A small air gripper on a teaching robot needs fingers, two per gripper and 5,000 a year.

- Each mounts on a jaw whose flat top is 16 mm along the stroke (x) and 23 mm wide (y), its end edges chamfered 0.6 mm. Two M3 threads, 4 mm deep, lie at y = ±8 on the jaw's centre. The top stands 4.5 mm above the gripper's body.
- The jaws' centres stand 20 mm either side of the gripper's axis when open, and each moves 11 mm inward.
- The pair must grip 50 mm cubes by flat faces, and 50 mm round pieces lying along y without letting them roll out.
- Workpieces are held up to 40 mm above the jaw.
- Closing force is 48 N a jaw, at most 65 N.
- Both fingers must be the same article and sit square without adjustment.

Everything the finger does happens in one section, so I extrude that section in 6063-T6, saw it to the jaw's 23 mm and drill two holes. Turned round, the same piece serves the other jaw.

The gripping face lies 12 mm outside the jaw's centre. The gap is then 64 mm open and 42 closed, with 50 mm well inside. A notch 13 mm wide and 2.5 deep splits the face into two flat lands. A cube rests on both; a 50 mm round sinks 0.9 mm between their edges and can't roll.

A 2 mm heel hooks over the jaw's outer end, to square the finger while the screws are tightened. The inner corner above the heel is R 0.5, which clears the jaw's 0.6 mm chamfer. Rounded 0.8 mm like the other corners, it would ride on that chamfer, lift the foot's outer end by 0.03 mm and tip the finger inward. The 3 mm foot leaves an M3 x 6 screw 3 mm of thread.

The foot is the weakest place: 65 N at the 42 mm tip bends it by 2,730 N mm, over 23 x 3² / 6 = 34.5 mm³, or 79 MPa. That is under half the yield.

CAD program (FreeCAD, mm):

```python
"""Finger."""

import FreeCAD as App
import Part
from FreeCAD import Vector

CLEAR = {2.5: 2.9, 3: 3.4, 4: 4.5, 5: 5.5, 6: 6.6}
JAW_L = 16
JAW_W = 23
JAW_SCREW_Y = 8
FINGER_FOOT, FINGER_L, FINGER_FACE, HEEL = 3, 42, 12, 2  # flat lands on both sides of the notch grip in parallel; the heel lies on the jaw's end
FINGER = [(-JAW_L / 2, 0), (JAW_L / 2, 0), (JAW_L / 2, -HEEL), (14, -HEEL), (19, 22), (19, FINGER_L), (FINGER_FACE, FINGER_L), (FINGER_FACE, 36.5), (14.5, 30),
          (FINGER_FACE, 23.5), (FINGER_FACE, 7), (8.5, FINGER_FOOT), (-JAW_L / 2, FINGER_FOOT)]


def polygon(points):
    corners = [Vector(x, -JAW_W / 2, z) for x, z in points]
    return Part.Face(Part.makePolygon(corners + corners[:1]))


finger = polygon(FINGER).extrude(Vector(0, JAW_W, 0))

heel_corner = Vector(JAW_L / 2, 0, 0)
long_edges = [e for e in finger.Edges if e.BoundBox.YLength > JAW_W / 2]
finger = finger.makeFillet(0.8, [e for e in long_edges if e.CenterOfMass.distanceToPoint(heel_corner) > 0.01])
finger = finger.makeFillet(0.5, [e for e in finger.Edges if e.BoundBox.YLength > JAW_W / 2
                                 and e.CenterOfMass.distanceToPoint(heel_corner) < 0.01])  # the corner above the heel clears the jaw's 0.6 chamfer

for y in (-JAW_SCREW_Y, JAW_SCREW_Y):
    finger = finger.cut(Part.makeCylinder(CLEAR[3] / 2, FINGER_FOOT + 2, Vector(0, y, -1)))

result = finger
Part.show(result)
```
